A user lines up a distant target with this small foresight and the line on a compass's mirror, so it must show dark against bright metal and stay exactly in place. It stands on the flat top of an aluminium case, on the centre line, 33.5 mm in front of the needle's axis, where the land is only 3 mm wide: the front face is at 35 mm, and a ring groove, 0.6 to 1.5 mm below the top, reaches out to 32 mm. When the lid shuts, a round-bottomed groove 3 mm wide and 2 mm deep passes over it; the compass is used outdoors, and 2,000 are made a year.

The land decides the shank. A 1 mm hole in its middle leaves 1 mm of metal to the front face and 1 mm to the ring groove. The shank is 0.95 mm across, which leaves a thin film for adhesive, and 2.5 mm long, so it reaches below the groove. Its end is chamfered to find the hole.

The head is 2.8 mm across and seats on the top face, which sets the height and squares the pin. It stays 0.1 mm behind the front face. It is 1.4 mm high, and a 1.1 mm chamfer narrows it to a 0.6 mm tip: a fine mark to aim with that also follows the round bottom of the lid's groove.

The pin is turned from brass C360, which doesn't disturb the needle, and its head is painted black. The shank is masked and stays bare: paint would take up most of the 0.025 mm a side that is left for adhesive, and the bond would hold only as well as the paint.

The part in FreeCAD (millimetres):

```python
"""Sight pin."""

import FreeCAD as App
import Part
from FreeCAD import Vector

PLAY = 0.05  # off a running or bonded shaft
LEAD = 0.2
SIGHT_D = 2.8
SIGHT_H = 1.4
SIGHT_CONE = 1.1
SIGHT_HOLE = 1
SIGHT_SUNK = 2.5

pin_r = (SIGHT_HOLE - PLAY) / 2
lead = Part.makeCone(pin_r - LEAD, pin_r, LEAD, Vector(0, 0, -SIGHT_SUNK))
pin = Part.makeCylinder(pin_r, SIGHT_SUNK - LEAD, Vector(0, 0, LEAD - SIGHT_SUNK))

head_r = SIGHT_D / 2
rim_h = SIGHT_H - SIGHT_CONE
head = Part.makeCylinder(head_r, rim_h)
cone = Part.makeCone(head_r, head_r - SIGHT_CONE, SIGHT_CONE, Vector(0, 0, rim_h))

result = pin.multiFuse([lead, head, cone]).removeSplitter()
Part.show(result)
```
